A concrete screed needs a blade that strikes off the surplus ahead of its auger, over a width of 2,500 mm; 150 a year. Datum is the finished concrete surface, at mid-width. The blade bolts to the front of a flat steel wall, seen in the direction of work. The wall is 4.76 mm thick, reaches 1,185 mm to each side, and starts 65 mm above datum. It has eight 11 mm holes for M10 bolts, 300 mm apart and 115 mm up. The crew must be able to set the cutting edge between the surface and about 20 mm above it, and to change the blade on site. Surplus should be kept in front of the head instead of spilling round its ends. The machine can push with 6.3 kN, and a stone may put all of it on 300 mm of edge. Sand and gravel scour the blade all day.

Abrasion decides the material: wear steel of 450 HB, 6.35 mm thick, laser-cut, and 2,500 × 160 mm when bent. At its lowest setting the edge hangs 65 mm below the wall. A stone then bends it with 6,300 × 65 / (300 × 6.35² / 6) = 203 MPa, far below this steel's yield.

Eight upright slots, 11 × 35 mm, let the blade move 12 mm up or down from its middle setting. With a new edge that gives 0 to 24 mm above the surface, which covers the asked range. Wear can be made up only until the bolts reach the slots' upper ends: an edge worn by 5 mm comes no lower than about 5 mm above the surface. On a blade that is scoured all day that is a miss, and the slots must be made 10 mm longer at their upper ends, 45 mm in all. An edge worn by up to 10 mm then still reaches the surface, and 29.5 mm of plate remain above the slots; beyond that, work at the surface needs a new blade.

The last 55 mm at each end is bent 20° toward the direction of work, so it turns concrete inward. The bend's inside radius is 20 mm, about three times the thickness, because hard plate cracks in tight bends. Between the bent ends a 30° bevel is ground on the back of the lower edge. It leaves a land 3.2 mm thick at the front face, where the cut is made.

The part in build123d (millimetres):

```python
"""Plow. It lies along x with its cutting edge on y = 0, which is 12 above the concrete surface at the middle setting; its back, on the wall, is z = 0.
GRADE is the concrete surface, and the heights below count from 150 under it."""

import math
from build123d import *

T6 = 6.35
EDGE_BREAK = 0.3  # brushed onto open cut edges of pieces too large for the tumbler
GRADE, HEAD_W = 150, 2500
PLOW_LOW, PLOW_TOP, PLOW_R, PLOW_WING, PLOW_SWEEP, PLOW_BEVEL, PLOW_BOLT_Z = GRADE + 12, 322, 20, 55, 20, 30, 265
PLOW_BOLTS = [(k - 3.5) * 300 for k in range(8)]
Y = Vector(0, 1, 0)
Z = Vector(0, 0, 1)
CUT = Mode.SUBTRACT


def shape(*corners, mode=Mode.ADD):
    """In a sketch: a polygon whose corners are (x, y) or (x, y, radius)."""
    points = [Vector(c[0], c[1]) for c in corners]
    if sum(a.cross(b).Z for a, b in zip(points, points[1:] + points[:1])) < 0:
        points.reverse()
    face = Face(Wire.make_polygon(points))
    for x, y, radius in (c for c in corners if len(c) > 2 and c[2]):
        face = face.fillet_2d(radius, [face.vertices().sort_by_distance((x, y, 0))[0]])
    add(face, mode=mode)


def folded(line, thickness, radius, plane):
    """The section of a bent sheet: line is one face, the metal lies on its left, radius is inside the bends; a corner (x, y, radius) has its own."""
    points, radii = [Vector(p[:2]) for p in line], [p[2] if len(p) > 2 else radius for p in line]
    normals = [Z.cross(b - a).normalized() for a, b in zip(points, points[1:])]
    near, far = [], []
    for k, point in enumerate(points):
        a, b = normals[max(k - 1, 0)], normals[min(k, len(normals) - 1)]
        other, turn = point + (a + b) * (thickness / (1 + a.dot(b))), a.cross(b).Z
        bent = abs(turn) > 1e-6
        near.append((point.X, point.Y, bent * (radii[k] + thickness * (turn > 0))))
        far.append((other.X, other.Y, bent * (radii[k] + thickness * (turn < 0))))
    with BuildSketch(plane) as section:
        shape(*near, *far[::-1])
    return section.sketch


def break_edges(sheet, size):
    """Chamfers the cut edges of a sheet on both its faces, which run on through the bends; size 0 leaves it as cut."""
    if size:
        faces, meeting, rims = sheet.faces().sort_by(SortBy.AREA), {}, []
        for face in faces:
            for edge in face.edges():
                meeting.setdefault(edge, []).append(face)
        for skin in ([faces[-1]], [faces[-2]]):
            for face in skin:
                for edge in face.edges():
                    beside = next(f for f in meeting[edge] if f != face)
                    lean = beside.normal_at(edge @ 0.5).dot(face.normal_at(edge @ 0.5))
                    if lean < 0.1:
                        rims.append(edge)
                    elif lean > 0.999 and beside not in skin:
                        skin.append(beside)
        chamfer(rims, size)


edge_break = EDGE_BREAK

height, knee, back = PLOW_TOP - PLOW_LOW, HEAD_W / 2 - PLOW_WING, PLOW_WING * math.tan(math.radians(PLOW_SWEEP))
with BuildPart() as plow:
    extrude(folded([(-HEAD_W / 2, back), (-knee, 0), (knee, 0), (HEAD_W / 2, back)], T6, PLOW_R, Plane.XZ), height, dir=Y)
    with BuildSketch():
        with Locations(*[(y, PLOW_BOLT_Z - PLOW_LOW) for y in PLOW_BOLTS]):
            SlotOverall(35, 11, rotation=90)
    extrude(amount=T6, mode=CUT)
    with BuildSketch(Plane.YZ):
        land = T6 / 2
        shape((0, land), (0, 0), (land / math.tan(math.radians(PLOW_BEVEL)), 0))
    extrude(amount=HEAD_W / 2, both=True, mode=CUT)
    break_edges(plow, edge_break)

result = plow.part
```
